Between a 22 mm motor and the ring gear of its reducer goes a part that centres one on the other and also carries a thin support bearing. Taking its front end as zero: the ring gear's 20 mm bore covers the first 6 mm, with three radial M2 screws at 3 mm, at 0°, 110° and 250°. Next comes the bearing, 20 × 25 × 4 mm, whose inner ring is 21.6 mm outside; only that ring may be clamped. The motor has a 7 mm pilot 1.5 mm long, three M2 threads 4 mm deep at 6.5 mm radius (60°, 180°, 300°), and a 6 mm pinion that reaches forward through the middle. A washer covers the front end. It carries the motor's 0.07 N m and its 140 g. Annual quantity: 200.

The loads are tiny; what counts is that motor, bearing and ring gear share one axis. One chucking on the lathe gives that: the 19.98 mm outside for ring gear and bearing, and the 7 mm bore for the motor's pilot. 7075 is light and holds M2 threads well.

The outside runs straight for 10 mm, 6 in the ring gear and 4 under the bearing. A 22 mm shoulder, 1.5 mm thick, then backs the bearing's inner ring and stays clear of the outer one.

The motor screws go in from the front, before the adapter joins the ring gear. Their heads sink 6.5 mm, so nothing stands proud under the washer, and M2 × 8 screws then reach 3 mm into the motor. The radial threads are 3.2 mm deep and lie at least 50° from the nearest screw pocket. The uneven angles let the adapter go into the ring gear one way only. The motor's own screws are evenly spaced and fit three ways, so its leads must be lined up with the radial thread at 0° before those screws are tightened.

The model, in CadQuery:

```python
"""Motor adapter."""

import math
import cadquery as cq

CLEAR = {2: 2.4, 2.5: 2.9}  # clearance holes
COUNTERBORE_D = 4.2  # for M2 socket screws
PUSH = 0.02
LEAD_IN = 0.3
SUPPORT_BORE = 20
SUPPORT_W = 4
RING_BORE = SUPPORT_BORE
RING_SPIGOT_L = 6
RING_SPIGOT_D = RING_BORE - PUSH
RING_SCREW_ANGLES = [0, 110, 250]  # uneven: the adapter goes into the ring gear one way only
RING_SCREW_THREAD = 3.2
MOTOR_D = 22
MOTOR_PILOT_D = 7
MOTOR_SCREWS = [(6.5 * math.cos(math.radians(a)), 6.5 * math.sin(math.radians(a))) for a in (60, 180, 300)]  # M2
MOTOR_SCREW_SUNK = 6.5
ADAPTER_L, ADAPTER_SHOULDER = 11.5, RING_SPIGOT_L + SUPPORT_W
FRONT_FACE = cq.Plane(origin=(0, 0, 0), xDir=(1, 0, 0), normal=(0, 0, -1))


def polar(r, angle):
    return r * math.cos(angle), r * math.sin(angle)


def radial(r, angle, z):
    """A place at this radius, and the way from the axis to it."""
    x, y = polar(1, math.radians(angle))
    return (r * x, r * y, z), (x, y, 0)


def ring_screw_mouths(z):
    return [radial(RING_SPIGOT_D / 2, angle, z) for angle in RING_SCREW_ANGLES]


adapter = (
    cq.Workplane("XY")
    .circle(RING_SPIGOT_D / 2)
    .extrude(ADAPTER_SHOULDER)
    .faces(">Z")
    .workplane()
    .circle(MOTOR_D / 2)
    .extrude(ADAPTER_L - ADAPTER_SHOULDER)
    .faces(">Z")
    .workplane()
    .hole(MOTOR_PILOT_D)
)
adapter = adapter.faces("<Z").edges(cq.selectors.RadiusNthSelector(1)).chamfer(0.4)
adapter = adapter.faces("<Z").edges(cq.selectors.RadiusNthSelector(0)).chamfer(0.2)
adapter = adapter.faces(">Z").edges(cq.selectors.RadiusNthSelector(1)).chamfer(0.2)
adapter = adapter.faces(">Z").edges(cq.selectors.RadiusNthSelector(0)).chamfer(LEAD_IN)

adapter = (
    adapter.copyWorkplane(cq.Workplane(FRONT_FACE))
    .pushPoints(MOTOR_SCREWS)
    .cboreHole(CLEAR[2], COUNTERBORE_D, MOTOR_SCREW_SUNK)
)

for at, way in ring_screw_mouths(RING_SPIGOT_L / 2):
    screw_hole = cq.Workplane(cq.Plane(origin=at, normal=way)).circle(2 / 2).extrude(-RING_SCREW_THREAD)
    adapter = adapter.cut(screw_hole)

result = adapter
```
